- Closes the clean-water tank of a floor-scrubbing robot. Cleaners open it by hand, often with wet gloves, from straight above.
- Datum: the top face of the tank's neck.
- Hole: 50 across, through a polyethylene wall 3.5 thick. The neck is 63 across outside, with a rounded rim.
- Water must not slop out when the robot brakes or climbs a ramp of 1 in 12.
- A pump draws up to 0.3 litres a minute from the tank, and air must replace it.
- Cold water with mild detergent
- 3,000 a year

A bung that seals by its own squeeze needs no thread in the tank and no separate gasket, so I mould it in soft TPE.

Its body is 51.2 mm across, 0.6 mm oversize on each side of the 50 mm hole. Below the wall it swells to a bead of 52 mm, which snaps under the edge and resists slopping water. From there it tapers to 48 mm, to find the hole easily.

The cap is hollow from above, with a floor 2.5 mm thick, so the ring can yield as it goes in. A 2.5 mm flange, 64 mm across, stops it on the neck. A tab 18 mm wide reaches 16 mm past the flange, enough for a gloved grip.

A 2 mm hole in the floor lets air in. At 0.3 litres a minute, or 5 cm³/s, the air moves at only 1.6 m/s, so the tank feels no real suction. A few drops may escape there.

The model, in build123d:

```python
"""Filler cap. A bung with a bead, a vent hole and a pull tab."""

from build123d import *

FILLER_D = 50


def turned(points, mode=Mode.ADD):
    """Revolves a half section of (radius, z) points about z."""
    revolve(Face(Wire.make_polygon([(r, 0, z) for r, z in points])), Axis.Z, mode=mode)


def figure(points, r=0):
    """A polygon in the xy plane with rounded corners; a third number is that corner's own radius."""
    face = Face(Wire.make_polygon([p[:2] for p in points]))
    for p in points:
        if radius := p[2] if len(p) > 2 else r:
            face = face.fillet_2d(radius, [face.vertices().sort_by_distance((*p[:2], 0))[0]])
    return face if face.normal_at().Z > 0 else -face


def oblong(w, h, r, at=(0, 0)):
    return figure([(at[0] + i * w / 2, at[1] + j * h / 2) for i, j in ((-1, -1), (1, -1), (1, 1), (-1, 1))], r)


def upright(face, z0, z1, mode=Mode.ADD, draft=0):
    """Extrudes an (x, y) figure from z0 to z1; with draft it narrows as it goes."""
    extrude(Pos(0, 0, z0) * (face if z1 > z0 else -face), abs(z1 - z0), taper=draft, mode=mode)


r = FILLER_D / 2
with BuildPart() as part:
    turned([(1, -9), (r - 1, -9), (r + 1, -6), (r + 0.6, -4.6), (r + 0.6, 0), (r + 7, 0), (r + 7, 2.5), (r - 2, 2.5), (r - 2.6, -6.5), (1, -6.5)])
    upright(oblong(18, 22, 5, (0, r + 12)), 0, 2.5)

result = part.part
```
